Lower half of a 3.5 kW double-ring burner: it mixes gas with air and leads the mixture outward. It lifts off for washing.

- Datum: burner axis, on the hob's steel top, z = 0.
- Jet tip at z = -18.7, firing up. Air must come from above the steel top.
- A cup below has a 44 mm bore, open at z = -0.8. A keying hole, 4 to 4.8 mm wide, lies on radius 23, midway between two screws, and ends at z = -6.5.
- Four screw heads, 8 mm across and 3.1 high, stand on radius 55 at 90°.
- The burner's upper half lies on this part at z = 13.5. It has a dome at z = 24, 32 mm across inside, and takes the mixture through four openings, 16 wide, between radii 50 and 56, in line with the screws. Its inner rim hangs down to z = 9 between radii 45.6 and 48.5, with a notch 21 wide over each of this part's four channels, which keeps it in place.
- Room: radius 60.
- 30,000 a year.

I make this as one aluminium A380 die casting with its channels open upward, so the die can pull them. The upper half closes them, and all their walls end in one plane for it to lie on.

The venturi has a 16 mm throat, is 31 mm long and widens at 3° a side to 19 mm. It ends 3.5 mm below the dome. That gap passes 2π x 9.6 x 3.5 = 210 mm², as much as the throat's 201. The four channels, 16 wide and 6 deep, offer over 350 mm², so they do not choke it.

Four pairs of legs hold the body 5 mm above the steel, which leaves the way in for air. Each pair stands astride a screw head. The legs' inner ends reach 4 mm down and centre the part in the cup. A tapered peg drops into the keying hole; in any other position the part stands aslant.

The model, in FreeCAD:

```python
"""Wok venturi."""

from math import asin, cos, degrees, radians, sin, sqrt, tan

import FreeCAD as App
import Part
from FreeCAD import Vector

SEAT_Z, CROWN_R, GAP = 48.5, 62.5, 5
THROAT, BORE, PROBE_AT = 8, 22, 180
WALL, SCREW_TURN = 2.5, 45  # die castings; angle from the axis that PROBE_AT counts from to the first screw, which lies on x here
GATE_H = 2  # height of the gate's pad on the rim
LEG_Y, LEG_T, SPIGOT = 5.8, 2.4, 4  # twin legs astride the screw heads
KEY_R = 2
KEY_DEEP = 6
MOUTH_Z, BELL, VENTURI_TAPER = 38, 1.2, 3
LID_Z = 13.5
CHANNEL_W = 16
CHANNEL_END = 56
HUB_R = 24.7
DOME_Z = 24
DOME_GAP = 3.5

ORIGIN, UP = Vector(0, 0, 0), Vector(0, 0, 1)
QUARTERS = (0, 90, 180, 270)


def slope(degrees):
    return tan(radians(degrees))


def level(part, z):
    """The largest flat face at that height."""
    flat = [
        f
        for f in part.Faces
        if isinstance(f.Surface, Part.Plane) and abs(f.Surface.Axis.z) > 0.999 and abs(f.CenterOfMass.z - z) < 0.01
    ]
    return max(flat, key=lambda f: f.Area)


def inner_edges(face):
    """Edges of the face's inner wires."""
    outer = face.OuterWire
    return [e for wire in face.Wires if not wire.isSame(outer) for e in wire.Edges]


def cone(bottom_r, top_r, height, x=0, y=0, z=0):
    """An upright cone that stands at the given point."""
    return Part.makeCone(bottom_r, top_r, height, Vector(x, y, z))


def key():
    """Place of the keying peg, midway between two screws."""
    angle = radians(PROBE_AT - SCREW_TURN)
    return (BORE + 1) * cos(angle), (BORE + 1) * sin(angle)


def venturi_bore(top):
    """Widens from the throat, above the jet, to its end at the height top."""
    throat = MOUTH_Z + BELL - SEAT_Z
    return cone(THROAT, THROAT + (top - throat) * slope(VENTURI_TAPER), top - throat, z=throat)


def leg(start, reach, y, depth):
    """A leg along x that hangs from the height GAP and narrows downwards."""
    draft = depth * slope(2)
    near, far = y - LEG_T / 2, y + LEG_T / 2
    wedge = Part.makeWedge(
        start, 0, near, near + draft, start + draft,
        reach, depth, far, far - draft, reach - draft,
    )
    wedge.rotate(ORIGIN, Vector(1, 0, 0), -90)
    wedge.translate(Vector(0, 0, GAP))
    return wedge


def crown_foot():
    """What hangs under the body: the venturi tube, four pairs of legs that stand on the top and centre it in the cup, and its key."""
    length, start = GAP + SEAT_Z - MOUTH_Z, BORE - 6.5
    key_x, key_y = key()
    foot = (
        cone(THROAT + 2, THROAT + 2 + length * slope(VENTURI_TAPER), length, z=GAP - length)
        .fuse(cone(KEY_R - 0.5, KEY_R + 0.2, GAP + KEY_DEEP, key_x, key_y, -KEY_DEEP))
        .cut(cone(THROAT + BELL, THROAT, BELL, z=GAP - length))
    )
    legs = []
    for reach, depth in ((CROWN_R - 6, GAP), (sqrt(BORE**2 - (LEG_Y + LEG_T / 2) ** 2) - 0.1, GAP + SPIGOT)):
        for y in (-LEG_Y, LEG_Y):
            for angle in QUARTERS:
                turned = leg(start, reach, y, depth)
                turned.rotate(ORIGIN, UP, angle)
                legs.append(turned)
    return foot.multiFuse(legs).removeSplitter()


def gate_pad(radius, z):
    # a small flat on the rim, where the gate is trimmed
    return Part.makeBox(1, radius / 5, GATE_H, Vector(radius + 0.1 - 1, -radius / 10, z))


def channel_plan(width, hub, reach, z):
    """A hub with four arms."""
    half = width / 2
    root, tip = sqrt(hub**2 - half**2), sqrt(reach**2 - half**2)
    diagonal = hub / sqrt(2)
    edges = []
    for angle in QUARTERS:
        for curve in (
            Part.LineSegment(Vector(root, -half, z), Vector(tip, -half, z)),
            Part.Arc(Vector(tip, -half, z), Vector(reach, 0, z), Vector(tip, half, z)),
            Part.LineSegment(Vector(tip, half, z), Vector(root, half, z)),
            Part.Arc(Vector(root, half, z), Vector(diagonal, diagonal, z), Vector(half, root, z)),
        ):
            edge = curve.toShape()
            edge.rotate(ORIGIN, UP, angle)
            edges.append(edge)
    return Part.Wire(edges)


def drafted_body(width, hub, reach, height, z):
    """A hub with four arms, whose walls lean inwards by 2 degrees and are rounded where arm and hub meet."""
    draft = height * slope(2)
    half, far = width / 2, reach + 1
    root, turn = sqrt(hub**2 - half**2), degrees(asin(half / hub))
    left, right = Vector(root, half, 0), Vector(root, -half, 0)
    left_top, right_top = Vector(root, half - draft, height), Vector(root, draft - half, height)
    far_left, far_right = Vector(far, half, 0), Vector(far, -half, 0)
    far_left_top, far_right_top = Vector(far, half - draft, height), Vector(far, draft - half, height)

    def quad(a, b, c, d):
        return Part.Face(Part.makePolygon([a, b, c, d, a]))

    shrink = (hub - draft) / hub
    hub_line = Part.LineSegment(left, Vector(root * shrink, half * shrink, height)).toShape()
    arm_line = Part.LineSegment(right, right_top).toShape()
    quarter = [
        quad(left, far_left, far_left_top, left_top),
        quad(right, far_right, far_right_top, right_top),
        quad(far_right, far_left, far_left_top, far_right_top),
        hub_line.revolve(ORIGIN, UP, 90 - 2 * turn),
        hub_line.revolve(left, UP, 90 - turn),
        arm_line.revolve(right, UP, 90 - turn),
    ]
    sides = []
    for angle in QUARTERS:
        for face in quarter:
            side = face.copy()
            side.rotate(ORIGIN, UP, angle)
            sides.append(side)

    caps = []
    for cap_z in (0, height):
        rim = [
            e
            for side in sides
            for e in side.Edges
            if not e.Degenerated and all(abs(v.Z - cap_z) < 1e-6 for v in e.Vertexes)
        ]
        caps.append(Part.Face(Part.Wire(Part.sortEdges(rim)[0])))

    body = Part.makeSolid(Part.makeShell(sides + caps))
    body = body.common(cone(reach, reach - draft, height))
    body.translate(Vector(0, 0, z))
    return body


def make_wok_venturi():
    """The venturi, and four channels that lead the mixture out under the upper half's ring. Their walls end in one plane, on which the upper half lies."""
    floor, end = GAP + WALL, DOME_Z - DOME_GAP
    venturi = drafted_body(CHANNEL_W + 2 * WALL, HUB_R + WALL, CHANNEL_END + WALL, LID_Z - GAP, GAP)
    venturi = venturi.fuse(gate_pad(CHANNEL_END + WALL, GAP)).removeSplitter()

    draft = (LID_Z - floor) * slope(3)
    channels = Part.makeLoft(
        [
            channel_plan(CHANNEL_W - 2 * draft, HUB_R - draft, CHANNEL_END - draft, floor),
            channel_plan(CHANNEL_W, HUB_R, CHANNEL_END, LID_Z),
        ],
        True,
    )
    channels = channels.makeFillet(1, level(channels, floor).Edges)
    venturi = venturi.cut(channels).fuse(cone(THROAT + 4, THROAT + 3.6, end - floor, z=floor))
    venturi = venturi.makeFillet(1, inner_edges(level(venturi, floor)))

    venturi = venturi.fuse(crown_foot())
    roots = inner_edges(level(venturi, GAP))
    venturi = venturi.makeFillet(0.6, roots)

    return venturi.cut(venturi_bore(end))


result = make_wok_venturi()
Part.show(result)
```
